An air cylinder swings a sprue picker's arm by way of this crank. Users must be able to set the swing from 90 down to 50 degrees, toward the front or the rear, without disturbing the arm's home position.

Interfaces, from the shaft's axis with the arm at home:
- Shaft 40 mm, with a 12 × 8 × 25 key on its front side.
- The cylinder pivots 320 mm straight below. Its rod end is 281 mm from that pivot when drawn in; the stroke is 80 mm.
- The rod end's centre runs 40 mm inboard of the crank's outer face. An M12 bolt, tightened to 40 N m, joins it to the crank through a spacer with a 36 mm flange.
- The barrel, 74 mm across, ends 200 mm from the pivot and must stay clear.
- A cover plate lies on the outer face, held by two M6 screws at 46 mm back, 4 up, and 66 back, level.

Thrust is 1,560 N, and 1,950 N at the end of the stroke. Make 300 a year.

Home stays put if every bolt position is equally far from the cylinder's pivot. The slot is therefore an arc of 281 mm radius about that pivot, 12.5 mm wide. The bolt gives 90 degrees at 38.5 mm from the middle and 50 degrees at 81 mm, where the slot ends; its two halves serve front and rear.

Swung out, the thrust runs nearly along the slot, so friction must hold the bolt. 40 N m gives about 17 kN of clamping; at a friction of 0.15 even one face holds 2.5 kN, against 1.95 kN.

The plate is 14 mm thick, with a web from the hub to each end of the slot. A step 5 mm high and 38.5 mm in radius round the hub meets the spacer's flange and prevents a setting much beyond 90 degrees.

The hub is 25 mm long for the key, slit, and pinched by an M8 stud. This outline would waste much plate, so it is sand cast in A356 with a flat back and milled on both faces. The keyway is broached.

The part in build123d (millimetres):

```python
"""Crank."""

from dataclasses import dataclass
from functools import cache
from math import hypot, sqrt
from build123d import *

RIGHT = (1, 0, 0)
LEFT = (-1, 0, 0)
BACK = (0, 1, 0)
ON_BASE = (Align.CENTER, Align.CENTER, Align.MIN)
DRAFT = 1.5
STOCK = 2.5
CAST_R = 3
LEAD_IN = 0.5
PITCH = {3: 0.5, 4: 0.7, 5: 0.8, 6: 1, 8: 1.25, 10: 1.5, 12: 1.75, 16: 2}
CLEARANCE = {3: 3.4, 4: 4.5, 5: 5.5, 6: 6.6, 8: 9, 10: 11, 12: 13}
CAP_HEAD = {3: (5.5, 2.5), 4: (7, 3), 5: (8.5, 4), 6: (10, 5), 8: (13, 6), 10: (16, 8), 12: (18, 10)}  # ISO 4762: head, key
SWING_H = 380
STUB_Z = 60
SHAFT_D = 40
KEY_W = 12
KEYWAY_TO = 23.3
HUB_R, HUB_SLIT, LUG_FRONT, LUG_BACK, LUG_TOP, STUD_Z = 33, 3, 13, 20, 45, 34
CRANK_HUB_T = 25
CRANK_T = 14
SLOT_R, SLOT_W, SLOT_END, SECTOR_W, PIN_Y = 281, 12.5, 81, 38, 38.5
SPACER_FLANGE_D = 36
EAR_SCREWS = ((46, 4), (66, 0))  # hold the cover's end plate
PIN_STOP_H, PIN_STOP_GAP = 5, 0.2  # a step round the crank's hub stops the pin's spacer at both 90 degree settings
STUB_DROP = SWING_H - STUB_Z
PIN_Z = sqrt(SLOT_R**2 - PIN_Y**2) - STUB_DROP
PIN_STOP_R = hypot(PIN_Y, PIN_Z) - SPACER_FLANGE_D / 2 - PIN_STOP_GAP
SLOT_DEPTH = CRANK_T + PIN_STOP_H + CAST_R - 1


def pointing(at, way, x_dir=None):
    return Plane(origin=at, z_dir=way, x_dir=x_dir).location


@dataclass(frozen=True)
class Bore:
    """A drilled, reamed or tapped hole. sink: the diameter and depth of its counterbore."""
    at: tuple
    into: tuple
    d: float
    depth: float
    kind: str = "drill"
    through: bool = False
    sink: tuple = (0, 0)
    pitch: float = 0

    @property
    def core(self):
        return round(self.d - self.pitch, 1)

    @property
    def drilled(self):
        return self.depth + (0 if self.through else 3 * self.pitch)

    @property
    def seat(self):
        """Where the head of its screw bears."""
        return pointing(Vector(self.at) + Vector(self.into) * self.sink[1], -Vector(self.into))


def clearance(size, at, into, depth, sink=0, sink_d=None):
    return Bore(at, into, CLEARANCE[size], depth, through=True, sink=(sink_d or round(CAP_HEAD[size][0] + 1), sink) if sink else (0, 0))


def tapped(size, at, into, depth, through=False, pitch=None, sink=(0, 0)):
    return Bore(at, into, size, depth, "tap", through, sink, pitch or PITCH[size])


def reamed(d, at, into, depth, through=True):
    return Bore(at, into, d, depth, "ream", through)


def rod(d, at, way, length, mode=Mode.ADD):
    with Locations(pointing(at, way)):
        Cylinder(d / 2, length, align=ON_BASE, mode=mode)


def block(x, y, z, mode=Mode.ADD):
    with Locations((sum(x) / 2, sum(y) / 2, sum(z) / 2)):
        Box(abs(x[1] - x[0]), abs(y[1] - y[0]), abs(z[1] - z[0]), mode=mode)


def both(half):
    return (-half, half)


def spin(profile, place=Location(), mode=Mode.ADD):
    """Revolves (radius, z) points about the z of that place."""
    with BuildSketch(Plane.XZ) as section:
        Polygon(*profile, align=None)
    revolve(place * section.sketch, Axis(place.position, Plane(place).z_dir), mode=mode)


def cut_holes(holes):
    for hole in holes:
        if hole.sink[1]:
            rod(hole.sink[0], hole.at, hole.into, hole.sink[1], Mode.SUBTRACT)
        rod(hole.d, hole.at, hole.into, hole.depth, Mode.SUBTRACT)
        if hole.drilled > hole.depth:
            rod(hole.core, hole.at, hole.into, hole.drilled, Mode.SUBTRACT)
        if hole.kind == "ream":
            spin([(0, 0), (hole.d / 2 + LEAD_IN, 0), (hole.d / 2, LEAD_IN), (0, LEAD_IN)], pointing(hole.at, hole.into), Mode.SUBTRACT)


def inside_corners(shape, low=-1000, high=1000):
    """The sharp hollow edges between those heights."""
    def hollow(edge):
        middle = edge.position_at(0.5)
        normals = [face.normal_at(middle) for face in shape.faces() if edge in face.edges()] if low < middle.Z < high else []
        return len(normals) == 2 and normals[0].get_angle(normals[1]) > 20 and shape.is_inside(middle + (normals[0] - normals[1]).normalized() * 0.2)
    return [edge for edge in shape.edges() if hollow(edge)]


def outline(corners):
    """A flat shape from (u, v) corners; a third number rounds that corner."""
    with BuildSketch() as shape:
        Polygon(*[c[:2] for c in corners], align=None)
        for u, v, radius in (c for c in corners if len(c) > 2):
            fillet(shape.vertices().sort_by_distance((u, v, 0))[0], radius)
    return shape.sketch


def hub_holes(x, through):
    """The pinch stud across the slit, and the set screw on the key."""
    return [clearance(8, (x, -HUB_R, STUD_Z), BACK, HUB_R, HUB_R - LUG_FRONT, 17),
            tapped(8, (x, HUB_SLIT / 2, STUD_Z), BACK, LUG_BACK - HUB_SLIT / 2, through),
            tapped(6, (x, -HUB_R, 0), BACK, HUB_R - KEYWAY_TO, True)]


def cut_hub(x):
    block(x, (-KEYWAY_TO, 0), both(KEY_W / 2), Mode.SUBTRACT)
    block(x, both(HUB_SLIT / 2), (0, LUG_TOP + 1), Mode.SUBTRACT)


def on_slot(y, radius=SLOT_R):
    """The (y, z) of a point at that radius from the cylinder's pivot, in line with the slot's point at y."""
    return (y * radius / SLOT_R, sqrt(SLOT_R**2 - y**2) * radius / SLOT_R - STUB_DROP)


def crank_arc(width):
    with BuildSketch() as shape:
        SlotArc(Edge.make_three_point_arc(on_slot(-SLOT_END), on_slot(0), on_slot(SLOT_END)), width)
    return shape.sketch


def hub_outline():
    with BuildSketch() as shape:
        Circle(HUB_R)
        add(outline([(-LUG_FRONT, 0), (LUG_BACK, 0), (LUG_BACK, LUG_TOP, 5), (-LUG_FRONT, LUG_TOP, 5)]))
    return shape.sketch


def sector_outline():
    """The slotted arc, with a web from the hub to each of its ends."""
    with BuildSketch() as sector:
        add(crank_arc(SECTOR_W))
        add(outline([on_slot(-SLOT_END, SLOT_R + SECTOR_W / 2), on_slot(-SLOT_END), on_slot(SLOT_END + 12), (76, 14, 12), (0, 20), (-28, -5)]))
    return sector.sketch


@cache
def crank_casting():
    back = Plane.YZ.offset(STOCK)
    with BuildSketch() as step:
        add(sector_outline())
        Circle(PIN_STOP_R + STOCK, mode=Mode.INTERSECT)
    with BuildPart() as part:
        extrude(back * sector_outline(), CRANK_T + 2 * STOCK - 1, dir=LEFT, taper=DRAFT)
        extrude(back * step.sketch, STOCK + CRANK_T + PIN_STOP_H, dir=LEFT, taper=DRAFT)
        extrude(back * hub_outline(), CRANK_HUB_T + 2 * STOCK, dir=LEFT, taper=DRAFT)
        fillet(inside_corners(part.part), CAST_R - 1)
    return part.part


CRANK_BORE = reamed(SHAFT_D, (-CRANK_HUB_T, 0, 0), RIGHT, CRANK_HUB_T)
CRANK_HUB_HOLES = hub_holes(-CRANK_HUB_T / 2, True)
CRANK_EAR_TAPS = [tapped(6, (0, y, z), LEFT, CRANK_T, True) for y, z in EAR_SCREWS]


def hub_island():
    """What stands when the crank's face is milled."""
    with BuildSketch() as shape:
        offset(hub_outline(), 1)
        Circle(PIN_STOP_R)
    return shape.sketch


with BuildPart() as part:
    add(crank_casting())
    block((0, 2 * STOCK), both(200), both(200), Mode.SUBTRACT)
    block((-CRANK_HUB_T - 2 * STOCK, -CRANK_HUB_T), both(200), both(200), Mode.SUBTRACT)
    with BuildSketch(Plane.YZ.offset(-CRANK_T)):
        Rectangle(400, 400)
        add(hub_island(), mode=Mode.SUBTRACT)
    extrude(amount=-PIN_STOP_H, mode=Mode.SUBTRACT)
    extrude(Plane.YZ * crank_arc(SLOT_W), SLOT_DEPTH, dir=LEFT, mode=Mode.SUBTRACT)
    cut_hub((-CRANK_HUB_T, 0))
    cut_holes([CRANK_BORE, *CRANK_HUB_HOLES, *CRANK_EAR_TAPS])

result = part.part
```
